Height adjustment on a mower works through a lengthwise bar on each side, pushed by a linear actuator that lies above the bar. This part joins the two.

Datum: the bar's front joint, x to the rear, z up. The bar is 30 high and 8 thick. Two M10 bolts pass through it at x 31 and x 70, z 0, and the part lies against its inner face. The actuator's M10 pin is at x 62, z 64. Its eye is 20 wide, with its middle 22.5 mm inside the bar's inner face. A crank with an eye of radius 14 turns about the datum in the same plane as the part, its arm hanging down.

The actuator pushes or pulls along x with 2,000 N at most. 400 a year, used outdoors.

All three holes lie in one plane, so a flat plate does it: S355, 6 mm, laser cut and powder coated, with no bend or weld.

The pull acts 64 mm above the bolts. Where it leaves the foot, at z 14, the upright is 44 mm wide, and 2,000 N × 50 mm bends it with 52 MPa. The eye also sits 19.5 mm to one side of the plate's middle, which twists the upright with about 80 MPa. Both together are well within S355.

The foot starts at x 18, which leaves 4 mm to the crank's eye, and runs to x 83, past the second bolt. The upright stands over the rear two thirds of the foot, right under the pin. Its inner corner has a 4 mm radius. The three holes are 10.5 mm and can stay as the laser leaves them, since bolts and pin are clamped.

The part in build123d (millimetres):

```python
"""Actuator post, drawn lying flat from the bar's front joint: y here is the mower's z (up), and z is the plate's thickness."""

import math
from build123d import *

LUG_T = 6
CLEAR = {4: 4.5, 5: 5.5, 6: 6.6, 8: 9, 10: 10.5, 12: 13}
POST_BOLTS = (31, 70)
POST_PIN = (62, 64)


def rounded(corners):
    """A face through corners (x, y) or (x, y, radius)."""
    spots, edges, ends = [Vector(c[0], c[1]) for c in corners], [], []
    for k, corner in enumerate(corners):
        here, radius = spots[k], corner[2] if len(corner) > 2 else 0
        a, b = (spots[k - 1] - here).normalized(), (spots[(k + 1) % len(spots)] - here).normalized()
        half = math.radians(a.get_angle(b)) / 2
        ends.append((here + a * radius / math.tan(half), here + b * radius / math.tan(half)) if radius else (here, here))
        edges.append(radius and Edge.make_three_point_arc(ends[-1][0], here + (a + b).normalized() * radius * (1 / math.sin(half) - 1), ends[-1][1]))
    lines = [Edge.make_line(ends[k - 1][1], ends[k][0]) for k in range(len(ends)) if (ends[k - 1][1] - ends[k][0]).length > 1e-6]
    face = Face(Wire(lines + [e for e in edges if e]))
    return face if face.normal_at().Z > 0 else -face


def plate(outline, t, holes=()):
    """A flat piece from its corners and its holes ((x, y), d)."""
    with BuildPart() as flat:
        with BuildSketch():
            add(rounded(outline))
            for at, d in holes:
                with Locations(at):
                    Circle(d / 2, mode=Mode.SUBTRACT)
        extrude(amount=t)
    return flat.part


(x, z), (first, last) = POST_PIN, POST_BOLTS
outline = [(first - 13, -14, 8), (last + 13, -14, 6), (x + 18, z + 14, 12), (x - 24, z + 14, 12), (x - 24, 14, 4), (first - 13, 14, 8)]

result = plate(outline, LUG_T, [(p, CLEAR[10]) for p in ((first, 0), (last, 0), POST_PIN)])
```
